Trays on the seeder's belt need a straight side guide on the right as they pass under the outlets. Datum: the outlet line along the belt, and the belt's surface for height.

Trays are 45 mm high. The rail is carried by two level rods, 10 mm across, 35 mm above the belt, 240 mm before and 260 mm after the outlets. Each rod ends in the rail and has an M5 thread in its end. At the upstream end a 5 mm thick flare plate, 25 mm high, laps 69 mm over the tray side. Its two M5 screws sit 25 and 55 mm from the rail's end. The flare reaches about 230 mm further upstream.

A jammed row of trays can press with 60 N, even at the flare's tip. Nothing may stand out where trays slide. Wet compost. We make 20 a year.

I saw it from solid 25 mm square bar of 6061. Solid metal gives each rod a socket 12 mm deep and 10.2 mm wide, which a thin tube could not. Set on the rods, the rail covers 22.5 to 47.5 mm above the belt, which takes in the tray's upper edge.

It runs from 420 mm before the outlets to 284 mm after. A countersunk M5 from the tray side draws each rod into its socket, and its head lies flush.

The flare sits in a milled rebate, 70 mm long and 4.5 mm deep. So the 5 mm plate stands 0.5 mm proud, and a tray that leaves it meets no edge of the rail.

With 60 N at the flare's tip, 410 mm from the first rod, and the bar counted as cut through by the 11.2 mm countersink, the stress is 60 × 410 / (13.8 × 25² / 6) = 17 MPa. The bare alloy stands the wet.

The part in build123d (millimetres):

```python
"""Guide rail. y = 0 is the outlet line, and y points downstream; z = 0 is the rods' axis, 35 above the belt; the trays pass on the -x side."""

from build123d import *

PITCH = {3: 0.5, 4: 0.7, 5: 0.8, 6: 1, 8: 1.25, 10: 1.5}
CORE = {3: 2.5, 4: 3.3, 5: 4.2, 6: 5, 8: 6.8, 10: 8.5}
CLEAR = {3: 3.4, 4: 4.5, 5: 5.5, 6: 6.6, 8: 9, 10: 11}
RAIL = 25
RAIL_FROM = -420
RAIL_TO = 284
REBATE_L = 70
REBATE_DEPTH = 4.5
FLARE_SCREWS = (25, 55)
FLARE_TAP = 13
ROD_D = 10
ROD_YS = (-240, 260)
ROD_SOCKET = 12
SUNK_M5_D = 11.2
PILLAR_EYE = ROD_D + 0.2
BELOW = (Align.CENTER, Align.CENTER, Align.MAX)
LEFT = (0, -90, 0)
RIGHT = (0, 90, 0)


def outline(points, plane=Plane.XZ):
    with BuildSketch(plane) as sketch:
        Polygon(*points, align=None)
    return sketch.sketch


def sink(d, depth):
    """A flat-bottomed hole below each current location."""
    Cylinder(d / 2, depth, align=BELOW, mode=Mode.SUBTRACT)


def drilled(d, depth):
    """A blind hole that ends in the drill's point."""
    with BuildPart(mode=Mode.PRIVATE) as drill:
        revolve(outline([(0, 0), (0, -depth - 0.3 * d), (d / 2, -depth), (d / 2, 0)]), Axis.Z)
    add(drill.part, mode=Mode.SUBTRACT)


def tapped(d, depth):
    """A blind thread, drilled three pitches deeper."""
    sink(d, depth)
    drilled(CORE[d], depth + 3 * PITCH[d])


h = RAIL / 2
with BuildPart() as part:
    extrude(outline([(h, RAIL_FROM), (h, RAIL_TO), (-h, RAIL_TO), (-h, RAIL_FROM + REBATE_L), (REBATE_DEPTH - h, RAIL_FROM + REBATE_L), (REBATE_DEPTH - h, RAIL_FROM)], Plane.XY), h, both=True)
    with Locations(*[Location((h, y, 0), RIGHT) for y in ROD_YS]):
        sink(PILLAR_EYE, ROD_SOCKET)
    with Locations(*[Location((-h, y, 0), LEFT) for y in ROD_YS]):
        CounterSinkHole(CLEAR[5] / 2, SUNK_M5_D / 2, counter_sink_angle=90)
    with Locations(*[Location((REBATE_DEPTH - h, RAIL_FROM + y, 0), LEFT) for y in FLARE_SCREWS]):
        tapped(5, FLARE_TAP)

result = part.part
```
